- Middle shaft of the two-stage gearing that rolls a robot's forearm. Runs in oil at up to 450 rpm; 1,000 a year.
- Distances in mm from its rear end:
  - 0 to 8: ball bearing, 10 mm bore
  - 33 to 48.5: input wheel, 12 mm bore, with a 4 x 12 mm key
  - 49 to 61: needle cup for a 13 mm journal, without an inner ring
  - 62 to 81: mates with a 90-tooth wheel, module 1.25, profile shift −0.5, centres 63.75 mm apart; 7.5 turns of this shaft to one of the wheel
  - 83 to 95: needle cup for a 12 mm journal, without an inner ring
- Peak torque 21 Nm.
- Play must be small.

A ratio of 7.5 to the 90-tooth wheel means 12 teeth. A pinion that small has no room for a bore and key, so it is cut on the shaft. A profile shift of +0.5 keeps the teeth from being undercut and raises the root to 13.1 mm. The hob therefore runs out just above the 13 mm journal.

The needles roll directly on the shaft, which calls for hard journals. I turn it from 16MnCr5, hob and case harden it, then grind journals and flanks. The teeth are only 0.012 mm thin, for small play.

Each diameter lets the pieces behind slide on from the rear: 13, 12, 11.8, then 10 mm. The weakest place is the key seat. Counted as a 9.5 mm round, it sees 16 × 21,300/(π × 9.5³) = 127 MPa at peak.

CAD program (CadQuery, mm):

```python
"""Lay shaft. It lies along z, with its rear end at z = 117."""

import math
import cadquery as cq

PRESS = 0.03
K5 = 0.008
BEARING = {"6000": (10, 26, 8), "HK1212": (12, 18, 12), "HK1312": (13, 19, 12)}  # HK: drawn needle cups, ISO 3245
KEY = {3: (3, 1.8), 4: (4, 2.5), 5: (5, 3), 6: (6, 3.5), 8: (7, 4)}  # DIN 6885 width: height, depth in the shaft
SET = 0.012
LAY_PINION = (1.25, 12, 0.5, SET)  # module, teeth, shift, thinning
SEAM_X = -125
LAY_WHEEL_AT = 150
ROLL_WHEEL_AT = (179, 198)
CASE_FLOOR = 200
LAY_CUP_AT = 166


def sin(angle):
    return math.sin(math.radians(angle))


def cos(angle):
    return math.cos(math.radians(angle))


def tan(angle):
    return math.tan(math.radians(angle))


def polar(r, angle):
    return r * cos(angle), r * sin(angle)


def key_seat(width, d, low, high):
    floor = d / 2 - KEY[width][1]
    return (
        cq.Workplane("YZ", origin=(floor, 0, 0))
        .center(0, (low + high) / 2)
        .slot2D(high - low, width, 90)
        .extrude(d / 2 + 1 - floor)
    )


def tip_d(module, teeth, shift, thinning):
    return module * (teeth + 2 + 2 * shift)


def root_d(module, teeth, shift, thinning):
    return module * (teeth - 2.5 + 2 * shift)


def gap_angle(r, module, teeth, shift, thinning):
    """Half the angle, in degrees, between two 20 degree involute teeth at radius r."""
    involute = lambda a: math.tan(a) - a
    roll = math.acos(min(1, module * teeth / 2 * cos(20) / r))
    return math.degrees((math.pi / 2 - 2 * shift * tan(20) + thinning / module) / teeth - involute(math.radians(20)) + involute(roll))


def tooth_gaps(gear, low, high):
    """What the hob takes from a blank; a gap lies on +x."""
    m, z, _, thinning = gear
    root, tip = root_d(*gear) / 2, tip_d(*gear) / 2 + 0.05
    form = root + 0.5 * m
    heel, foot = math.degrees((0.38 * m + thinning) / (m * z)), gap_angle(form, *gear)
    flank = [(r, gap_angle(r, *gear)) for r in (form + (tip - form) * k / 8 for k in range(9))]
    side = [(root, heel), (root + 0.12 * m, heel + 0.65 * (foot - heel)), *flank]
    ring = cq.Workplane("XY", origin=(0, 0, low)).circle(tip + 2).moveTo(*polar(root, -heel))
    for k in range(z):
        here, there = 360 * k / z, 360 * (k + 1) / z
        rising, falling = [polar(r, here + a) for r, a in side], [polar(r, there - a) for r, a in side[::-1]]
        ring = (
            ring.lineTo(*rising[0])
            .spline(rising[1:], includeCurrent=True)
            .lineTo(*falling[0])
            .spline(falling[1:], includeCurrent=True)
        )
    return ring.close().extrude(high - low)


KEY_SHAFT_D = 12
LAY_KEY = (4, KEY_SHAFT_D, LAY_WHEEL_AT + 2, LAY_WHEEL_AT + 14)  # width, d, low, high
LAY_TEETH = (ROLL_WHEEL_AT[0] - 0.5, CASE_FLOOR - 1)

c = 0.4
rear, front = -SEAM_X - BEARING["6000"][2], CASE_FLOOR + BEARING["HK1212"][2] - 0.5
bearing_r = (10 + K5) / 2
collar_r = 11.8 / 2
wheel_r = (KEY_SHAFT_D + PRESS) / 2
rear_cup_r = BEARING["HK1312"][0] / 2
tip_r = tip_d(*LAY_PINION) / 2
front_cup_r = BEARING["HK1212"][0] / 2

profile = [
    (0, rear),
    (bearing_r - c, rear),
    (bearing_r, rear + c),
    (bearing_r, -SEAM_X),
    (collar_r - c, -SEAM_X),
    (collar_r, -SEAM_X + c),
    (collar_r, LAY_WHEEL_AT),
    (wheel_r, LAY_WHEEL_AT),
    (wheel_r, LAY_CUP_AT - 0.5),
    (rear_cup_r, LAY_CUP_AT - 0.5),
    (rear_cup_r, LAY_TEETH[0]),
    (tip_r - c, LAY_TEETH[0]),
    (tip_r, LAY_TEETH[0] + c),
    (tip_r, LAY_TEETH[1] - c),
    (tip_r - c, LAY_TEETH[1]),
    (front_cup_r, LAY_TEETH[1]),
    (front_cup_r, front - c),
    (front_cup_r - c, front),
    (0, front),
]

result = (
    cq.Workplane("XZ")
    .polyline(profile)
    .close()
    .revolve(360, (0, 0, 0), (0, 1, 0))
    .cut(tooth_gaps(LAY_PINION, *LAY_TEETH))
    .cut(key_seat(*LAY_KEY))
)
```
